- Last gear of the drive that swings a toy robot's arm; fixed in rotation to a 4 mm hexagon steel shaft.
- Datum: its inner face, heights toward the arm.
- Meshes at 16.05 mm centres with 10-tooth pinions of module 0.8, 20°, shifted outward by 0.3 module. Ratio 3:1.
- Peak torque 0.52 N m, about 104°/s, swinging to and fro.
- Passes through a 6.8 mm hole in the gearbox wall, whose inner face is at 7.5 mm and outer face at 9.5 mm at most. It is guided there.
- The next piece on the shaft starts at 10.0 mm and pushes it inward with up to 42 N.
- A shaft clip, 7 mm across and 0.6 mm thick, takes that push; its bearing face is at 1.0 mm.
- 200,000 a year, greased, and quiet enough for a toy.

0.52 N m at the 12 mm pitch radius puts 43 N on a tooth. With 7 mm of width the root sees about 43 / (7 x 0.8 x 0.3) = 26 MPa, comfortable for acetal. At 2.5 mm wide it would be 72 MPa, and the teeth would fail. So the gear fills the space up to the wall but for 0.5 mm.

It has 30 teeth, shifted inward by 0.3 module to suit the pinions. A solid wheel this thick would sink and warp, so one side is dished, leaving a 2.2 mm web under the rim. The middle of the dish is sunk 1 mm to take the clip.

A 6.6 mm hub runs in the wall and ends at 10 mm, where it takes the push. The hexagon hole is tightest at the web and opens slightly both ways, so two core pins can meet there.

The part in CadQuery (millimetres):

```python
"""Shaft gear. Its hub runs in the case's wall; a clip on the shaft lies in its dished side."""

import math
import cadquery as cq

CORE_DRAFT = 0.55
MODULE = 0.5
ARM_MODULE = 0.8
PINION_TEETH = 10
SHIFT = 0.3
BACKLASH = 0.06
GEAR_WIDE = 2.5
GEAR_GAP = 0.5
GEAR_START = 1.5
SHAFT_AF = 4
ARM_TRAIN = [(30, ARM_MODULE, -113), (48, MODULE, -48), (40, MODULE, -117), (30, MODULE, -161), (30, MODULE, 106)]  # 518:1
ARM_CASE_X = 0
ARM_CASE_HIGH, SHAFT_GEAR_WIDE, GEAR_48_WIDE, SHAFT_HUB_D = 22, 7, 3.5, 6.6
CLIP_SUNK = 1
CUP_X = 24.5


def slope(degrees):
    return math.tan(math.radians(degrees))


def polar(r, degrees, u=0.0, v=0.0):
    return u + r * math.cos(math.radians(degrees)), v + r * math.sin(math.radians(degrees))


def hexagon(flats):
    return [polar(flats / math.sqrt(3), 60 * k) for k in range(6)]


def wheel_wide(train, k):
    return (SHAFT_GEAR_WIDE, GEAR_48_WIDE)[k] if train is ARM_TRAIN and k < 2 else GEAR_WIDE


def train_level(train, k):
    """Height of the wheel on shaft k over the case's floor."""
    return GEAR_START + sum(wheel_wide(train, below) + GEAR_GAP for below in range(k + 1, len(train)))


def teeth(count, module):
    """Involute teeth of 20 degrees; pinions are shifted out, and wheels in by as much."""
    shift, pitch, pressure = SHIFT if count == PINION_TEETH else -SHIFT, module * count / 2, math.radians(20)
    base, tip, root = pitch * math.cos(pressure), pitch + module * (0.95 + shift), pitch - module * (1.25 - shift)
    involute = lambda r: math.tan(math.acos(min(base / r, 1))) - math.acos(min(base / r, 1))
    half_angle = lambda r: math.degrees((module * (math.pi / 2 + 2 * shift * math.tan(pressure)) - BACKLASH) / 2 / pitch + involute(pitch) - involute(r))
    foot = max(base, root)
    middle = (foot + tip) / 2
    outline = cq.Workplane("XY")
    for k in range(count):
        at = lambda r, s, tooth=k: polar(r, 360 * tooth / count + s * half_angle(r))
        outline = outline.lineTo(*at(root, -1)) if k else outline.moveTo(*at(root, -1))
        if root < foot:
            outline = outline.lineTo(*at(foot, -1))
        outline = outline.threePointArc(at(middle, -1), at(tip, -1)).lineTo(*at(tip, 1)).threePointArc(at(middle, 1), at(foot, 1))
        if root < foot:
            outline = outline.lineTo(*at(root, 1))
    return outline.close()


def shaft_hole(start, end, draft=CORE_DRAFT):
    flats = SHAFT_AF + 0.08
    return (
        cq.Workplane("XY", origin=(0, 0, start))
        .polyline(hexagon(flats))
        .close()
        .workplane(offset=end - start, origin=(0, 0, start))
        .polyline(hexagon(flats + 2 * abs(end - start) * slope(draft)))
        .close()
        .loft(ruled=True)
    )


SHAFT_GEAR_LEVELS = (train_level(ARM_TRAIN, 0), ARM_CASE_HIGH - train_level(ARM_TRAIN, 0))  # their inner faces: the left one runs under the lid, the right one over the floor
SHAFT_HUB_LONG = CUP_X - ARM_CASE_X - SHAFT_GEAR_LEVELS[0]

r, web = SHAFT_HUB_D / 2, SHAFT_GEAR_WIDE - 2.2

dish = (
    cq.Workplane("XZ")
    .polyline([(0, -1), (8.8, -1), (8.6, web), (4.4, web), (4.2, CLIP_SUNK), (0, CLIP_SUNK)])
    .close()
    .revolve(360, (0, 0), (0, 1))
    .edges(">Z")
    .fillet(1.1)
)
hub = (
    cq.Workplane("XY", origin=(0, 0, web))
    .circle(r)
    .extrude(SHAFT_HUB_LONG - web)
    .edges(">Z")
    .fillet(0.3)
)
gear = (
    teeth(ARM_TRAIN[0][0], ARM_MODULE)
    .extrude(SHAFT_GEAR_WIDE)
    .cut(dish)
    .union(hub)
    .cut(shaft_hole(web, -1))
    .cut(shaft_hole(web, 20))
)

result = gear
```
